A square wooden camshaft in a teaching model needs a round bearing at its rear end. This piece provides it. Distances run rearwards from the cam's rear face, where the piece begins.

- The cam bears against the piece and is fixed to the same shaft.
- The shaft is 5.5 mm square. Its end must come to rest at 9.7 mm without measuring.
- A clear plastic wall stands from 7.7 to 9.7 mm, with a 10.5 mm hole in which the piece turns dry at about 60 rpm.
- The piece must also stop the shaft from moving rearwards, after 0.5 mm of free travel from its middle position. The total end play is 1 mm.
- Radial load: up to 10 N.
- There is room behind the wall to 15 mm.
- Yearly need: 60.

One piece has to be round outside, square inside and closed at the end. Printing makes that blind square socket directly; cutting it would need a broach or a second part. PETG is tough enough for 10 N at hand speed.

The body is 12 mm in diameter and 7.2 mm long, so its shoulder stands 0.5 mm from the wall and overlaps the hole by 0.75 mm all round. Behind it a 10.1 mm journal, 3.5 mm long, runs with 0.4 mm of play and stays through the wall at both ends of the travel.

The socket is 5.8 mm square, which leaves room for glue, and 9.7 mm deep. Its 1 mm floor stops the shaft at the right place. At the socket's corners the journal keeps about 0.9 mm of wall. Chamfers of 0.3 mm lead the shaft into the socket and the journal into its hole.

The part in CadQuery (millimetres):

```python
"""Rear collar. A cap: the shaft stops on the floor of its socket."""

import cadquery as cq

PANEL_T = 2
PANEL_GAP = 20  # the pivot's clamped stack sets it; on the bare corner screws a depth-stop socket runs the inner nuts to it, within 0.25
BEARING_HOLE_D = 10.5
LEVER_T = 3  # pushed from the side, its frog end comes to rest on a panel; its tail bends for good under about 6 N
PIVOT_PLAY = 0.4  # end play; 0.15 is left with the thickest sheet
PIVOT_JOURNAL_L = LEVER_T + PIVOT_PLAY
SPACER_L = 12
CAM_T = 2
STICK = 5.5
SHAFT_L = 49
SHAFT_OUT = 25
COLLAR_D = 12
COLLAR_SQUARE = STICK + 0.3
JOURNAL_D = BEARING_HOLE_D - 0.4
SHAFT_END_PLAY = 1  # the scatter of gap (0.4), cam sheet (0.2) and collars (0.1 each) leaves 0.2 at worst
JOURNAL_L = 3.5
LEAD_IN = 0.3
BUSH_L = 6
WASHER_T = 0.5
REAR_Y = PANEL_T + PANEL_GAP
SPACER_Y = REAR_Y - SPACER_L
LEVER_Y = SPACER_Y - PIVOT_JOURNAL_L + PIVOT_PLAY / 2
LEVER_BACK_Y = LEVER_Y + LEVER_T
BUSH_Y = LEVER_BACK_Y + WASHER_T
CAM_Y = BUSH_Y + (BUSH_L - CAM_T) / 2  # in the middle of the roller
REAR_COLLAR_L = REAR_Y - CAM_Y - CAM_T - SHAFT_END_PLAY / 2 + JOURNAL_L
REAR_SOCKET_L = SHAFT_L - SHAFT_OUT - CAM_Y - CAM_T
length = REAR_COLLAR_L
socket = REAR_SOCKET_L

result = (
    cq.Workplane("XY")
    .circle(COLLAR_D / 2)
    .extrude(length - JOURNAL_L)
    .faces(">Z")
    .workplane()
    .circle(JOURNAL_D / 2)
    .extrude(JOURNAL_L)
    .faces(">Z")
    .edges()
    .chamfer(LEAD_IN)
    .cut(cq.Workplane("XY").rect(COLLAR_SQUARE, COLLAR_SQUARE).extrude(socket))
    .faces("<Z")
    .edges()
    .chamfer(LEAD_IN)
)
```
